- Job: guide a sliding stop on a robot's base, and back up the two crushable tubes that end its travel when the turning column runs on.
- Datum: the column's axis, and the base's flat top at z = 0. The slider moves along y at x = −160.
- Slider: nose 22 wide and 24 long; below z = 0 a foot 32 wide, which must not lift out. Travel ±44 before it meets a tube.
- Tubes: 18 diameter, 38 long, axis at z = 10, backed at y = ±94.
- Force along y: 30 kN, once, then the tubes are renewed.
- Base threads M8 at (−134, ±85), (−134, ±30) and (−186, ±30).
- A gauge pin looks for a small notch at x = −192, y = 0.
- Room: between radii 121 and 203; screw heads sweep past at z = 21.
- Oil mist and some damp. 800 a year.

Screw heads pass at z = 21, so the guide is a flat plate 20 mm thick. I mill it from C45 bar and zinc plate it.

One through slot, 22.4 × 188 mm, does both jobs. It guides the nose with 0.4 mm of play and holds a tube at each end. Its edges cover the slider's foot by 4.8 mm a side, which keeps the slider down.

Behind each tube about 11 mm of end wall remains at the thinnest. In shear that is 30,000 / (2 × 11 × 20) = 68 MPa. Six M8 screws pass the force on; if the plate slips until they bear, each sees 30,000 / 6 / 36.6 = 137 MPa in shear. Their heads are sunk 8 mm to stay below the sweeping screws.

Holes of 6 mm relieve the slot's corners. The outer outline follows the room's radius, which leaves only about 3 mm beside the outer reliefs. That is the weak spot. The middle of this neck lies about 14 mm from the tube's axis and that of the inner bar 23.6 mm, so by the lever up to 30,000 × 23.6 / 37.6 = 18,800 N pulls at the neck: 18,800 / (3 × 20) = 313 MPa, or 355 MPa along the edge, which slopes by 28°. Some bending adds to that. The inner bar, 24.8 mm wide less its screw holes, can't take the pull alone: that gives 30,000 × 23.6 / (20 × 24.8² / 6) = 345 MPa in bending and 30,000 / (20 × 24.8) = 60 MPa in tension, together 405 MPa even without the holes. Normalised C45 yields at about 305 MPa, so the neck could stretch. The bar must be ordered quenched and tempered, with a yield of at least 370 MPa. If bending still makes the neck give a little, the inner bar has room: with half the force on each it sees (30,000 × 23.6 − 15,000 × 37.6) / (20 × 24.8² / 6) + 15,000 / (20 × 24.8) = 100 MPa before its holes.

The model, in build123d:

```python
"""Stop guide."""

import math
from collections import namedtuple
from build123d import *

def on_z(z, x=0, y=0, way=1):
    return Plane((x, y, z), (1, 0, 0), (0, 0, way)).location


Holes = namedtuple("Holes", "places d depth kind through sink", defaults=("drill", True, None))
Flat = namedtuple("Flat", "at length width height radius", defaults=(0,))
PITCH = {3: 0.5, 4: 0.7, 5: 0.8, 6: 1, 8: 1.25, 10: 1.5, 12: 1.75, 16: 2}
LEAD_IN = 0.5


def notch(at):
    return Holes([at], 4, 0.3, through=False)


STOP_X = -160
STOP_TRAVEL = 44
STOP_NOSE = (22, 24, 1)
STOP_PLAY = 0.4
CRUSH_LONG = 38
GUIDE_HALF, GUIDE_THICK, GUIDE_GRIP = [(-124, 108, 6), (-168, 108, 6), (-186, 74, 40), (-198, 28, 40)], 20, 12
GUIDE_SCREWS = [(x, side * y) for x, y in ((-134, 85), (-134, 30), (-186, 30)) for side in (1, -1)]
GAUGE_1_R = 192


def corners(points):
    """Each corner of a polygon as one point, or as start, middle and end of an arc where a third number gives its radius."""
    found = []
    for before, (x, y, *radius), after in zip([points[-1], *points], points, [*points[1:], points[0]]):
        tip = Vector(x, y)
        if not radius:
            found.append([tip])
            continue
        u, v = ((Vector(*p[:2]) - tip).normalized() for p in (before, after))
        half = math.acos(u.dot(v)) / 2
        reach, bulge = radius[0] / math.tan(half), radius[0] / math.sin(half) - radius[0]
        found.append([tip + u * reach, tip + (u + v).normalized() * bulge, tip + v * reach])
    return found


def outline(points):
    area = sum(a[0] * b[1] - a[1] * b[0] for a, b in zip(points, [*points[1:], points[0]]))
    found = corners(points if area > 0 else points[::-1])
    edges = []
    for corner, following in zip(found, [*found[1:], found[0]]):
        edges += [Edge.make_three_point_arc(*corner)] if len(corner) == 3 else []
        edges.append(Edge.make_line(corner[-1], following[0]))
    return Face(Wire(edges))


def oblong(length, width, radius=0):
    with BuildSketch() as sketch:
        if 2 * radius >= width:
            SlotOverall(length, width)
        elif radius:
            RectangleRounded(length, width, radius)
        else:
            Rectangle(length, width)
    return sketch.face()


def turned(profile, at=Location(), mode=Mode.ADD):
    """Revolves a profile of (radius, height) about the z axis of a place."""
    revolve(at * Plane.XZ.location * outline(profile), Axis(at), mode=mode)


def prism(face, start, end, at=Location(), mode=Mode.ADD):
    extrude(at * Pos(0, 0, start) * face, end - start, dir=Plane(at).z_dir, mode=mode)


def drill_size(holes):
    return {"drill": holes.d, "ream": round(holes.d - (0.2 if holes.d <= 13 else 0.5), 1), "tap": round(holes.d - PITCH.get(holes.d, 0) + 0.01, 1)}[holes.kind]


def drill_depth(holes):
    """How deep the drill's full diameter goes: past the thread or the reamed length of a blind hole."""
    return holes.depth + (0 if holes.through else {"drill": 0, "ream": 1, "tap": 1.7 * PITCH.get(holes.d, 0)}[holes.kind])


def machine(cuts=None, holes=None):
    """Takes the seats, flats and holes of a piece's tables out of the part being built."""
    for cut in (cuts or {}).values():
        if isinstance(cut, Flat):
            prism(oblong(cut.length, cut.width, cut.radius), 0, cut.height, cut.at, Mode.SUBTRACT)
            continue
        r, top = cut.d / 2, cut.height
        mouth = [(r, top - LEAD_IN), (r + LEAD_IN, top)] if cut.fit else [(r, top)]
        turned([(cut.inner / 2, 0), (r, 0), *mouth, (cut.inner / 2, top)], cut.at, Mode.SUBTRACT)
    for group in (holes or {}).values():
        r, core, deep = group.d / 2, drill_size(group) / 2, drill_depth(group)
        mouth = [(0, group.sink[1]), (group.sink[0] / 2, group.sink[1]), (group.sink[0] / 2, 0)] if group.sink else [(0, 0)]
        end = [(0, -deep)] if group.through else [(core, -group.depth), (core, -deep), (0, -deep - 0.6 * core)][2 * (core == r):]
        tool = Solid.revolve(Plane.XZ.location * outline([*mouth, (r, 0), (r, -group.depth), *end]), 360, Axis.Z)
        add([at * tool for at in group.places], mode=Mode.SUBTRACT)


GUIDE_OUTLINE, CRUSH_FACE = GUIDE_HALF + [(x, -y, r) for x, y, r in GUIDE_HALF[::-1]], STOP_TRAVEL + STOP_NOSE[1] / 2
GUIDE_SLOT = Flat(on_z(-0.5, STOP_X) * Rot(0, 0, 90), 2 * (CRUSH_FACE + CRUSH_LONG), STOP_NOSE[0] + STOP_PLAY, GUIDE_THICK + 0.5, 3.5)
GUIDE_HOLES = {
    "screws": Holes([on_z(GUIDE_GRIP, *p) for p in GUIDE_SCREWS], 8.5, GUIDE_GRIP, sink=(14, GUIDE_THICK - GUIDE_GRIP)),
    "corner reliefs": Holes([on_z(GUIDE_THICK, STOP_X + x * (GUIDE_SLOT.width / 2 - 1.5), y * (GUIDE_SLOT.length / 2 - 2)) for x in (1, -1) for y in (1, -1)], 6, GUIDE_THICK),
    "zero notch": notch(on_z(GUIDE_THICK, -GAUGE_1_R))}

with BuildPart() as guide:
    prism(outline(GUIDE_OUTLINE), 0, GUIDE_THICK)
    machine({"slot": GUIDE_SLOT}, GUIDE_HOLES)

result = guide.part
```
